When a gripper lets go, this part presses against the workpiece and moves it off the fingers. It rides on three pins. Use the gripper's axis as datum, with angles from finger 1.

The pins are 5.5 mm across, on a 49 mm circle at 60°, 180° and 300°, and tapped M3 from above for 8 mm countersunk screws. They slide loosely, so this part must hold them at their true spacing. The fingers at 0°, 120° and 240° reach in to 17.6 mm from the axis when closed. Mounting bolts on a 71 mm circle at 60°, 180° and 300°, with 8.5 mm heads, must come out past it.

Springs push with 23 N in all. The upper face meets finished parts, so no screw may stand proud. Coolant mist; 600 a year.

The fingers leave a three-cornered space, so the plate is a triangle with its corners over the pins. Its sides lie 16.7 mm from the axis, 0.9 mm clear of the fingers, and still leave 0.55 mm of the upper face beside the countersinks. A 62 mm circle clips the corners and lets the bolt heads pass.

I turn a disc of 7075-T6 to 62 mm and mill the three sides; the turned rim stays as the clipped corners. Hard anodising protects the face.

Underneath, each pin end enters a seat 5.55 mm across and 0.6 mm deep. The seats fix the spacing, which clearance holes for the screws could not. The countersinks are 7.4 mm across and put the M3 heads 0.34 mm below the face. Seat and countersink together use 2.3 mm, which sets the thickness at 2.5 mm. The upper edges are broken by 0.2 mm.

The part in CadQuery (millimetres):

```python
"""Stripper plate."""

import math
import cadquery as cq

JAWS = 3
SEAM_CHAMFER = 0.2
NOTCH_TURN = 180 / JAWS
STRIPPER_T = 2.5
STRIPPER_D, STRIPPER_SIDE = 62, 16.7  # over the clipped corners; from the axis to a side
STRIPPER_SINK = 7.4
STRIPPER_HOLE = 4
PIN_D, PIN_PCD = 5.5, 49
PIN_SEAT_PLAY, PIN_SEAT_DEPTH = 0.05, 0.6  # each pin's end is located in a seat of the plate; half the play goes in anodising


def polar(radius, angle):
    return radius * math.cos(math.radians(angle)), radius * math.sin(math.radians(angle))


def circle_of(pcd, count, start=0):
    return [polar(pcd / 2, start + k * 360 / count) for k in range(count)]


PINS_AT = circle_of(PIN_PCD, JAWS, NOTCH_TURN)

plate = (
    cq.Workplane("XY")
    .polygon(JAWS, 2 * STRIPPER_SIDE / math.cos(math.pi / JAWS))
    .extrude(STRIPPER_T)
    .rotate((0, 0, 0), (0, 0, 1), NOTCH_TURN)
    .intersect(cq.Workplane("XY").circle(STRIPPER_D / 2).extrude(STRIPPER_T))
    .faces(">Z")
    .chamfer(SEAM_CHAMFER)
    .faces(">Z")
    .workplane(origin=(0, 0, 0))
    .pushPoints(PINS_AT)
    .cskHole(STRIPPER_HOLE, STRIPPER_SINK, 90)
)
seats = cq.Workplane("XY").pushPoints(PINS_AT).circle((PIN_D + PIN_SEAT_PLAY) / 2).extrude(PIN_SEAT_DEPTH)

result = plate.cut(seats)
```
